An 85 kg traction battery stands in a tray, and two of these hold it down from above.

- The case is 360 mm long and 350 mm wide, with a flat top.
- Four M10 rods rise beside its ends. They stand 185.5 mm from the middle lengthwise and 145 mm to each side. Each part joins the two rods on one side and is tightened by nuts.
- Terminals and their bolts reach 113 mm from the middle toward the part, and must stay clear.
- If the vehicle rolls over, the two parts carry the whole battery: 417 N each.
- The bay is dry and closed, though condensation occurs.
- Number needed: 100 a year.

Upside down, each bar carries 417 N between rods 371 mm apart. Taken as a single force in the middle, that is 417 × 371/4 = 38.7 Nm. A flat bar of 50 x 8 mm has a section modulus of 533 mm³, so the stress is 73 MPa. S235 has ample reserve.

The 50 mm width spreads the clamp on the case. Centred on the rods, it reaches in to 120 mm from the battery's middle, 7 mm clear of the terminals.

Length is 404 mm, which leaves 11 mm of steel beyond each 11 mm rod hole. The corners are rounded to 8 mm so they don't catch hands or cables.

The bar is one laser-cut profile, holes included, and then painted. There are no folds: a flat piece is stiff enough and bears along the whole case.

CAD program (CadQuery, mm):

```python
"""Battery bar. The origin is the middle of its underside, 145 mm to one side of the battery's middle."""

import cadquery as cq

THICK = 8
CLEAR = {3: 3.4, 4: 4.5, 5: 5.5, 6: 6.6, 8: 9, 10: 11, 12: 13.5, 16: 17.5}
BATTERY = (360, 350, 385)
BATTERY_PLAY = 0.5
BATTERY_RODS, BEARER_W = (BATTERY[0] / 2 + BATTERY_PLAY + 10 / 2, 145), 50
TRAY_LENGTH = 404

result = (
    cq.Workplane("XY")
    .box(TRAY_LENGTH, BEARER_W, THICK, centered=(True, True, False))
    .edges("|Z")
    .fillet(8)
    .faces(">Z")
    .workplane(origin=(0, 0, THICK))
    .pushPoints([(-BATTERY_RODS[0], 0), (BATTERY_RODS[0], 0)])
    .hole(CLEAR[10])
)
```
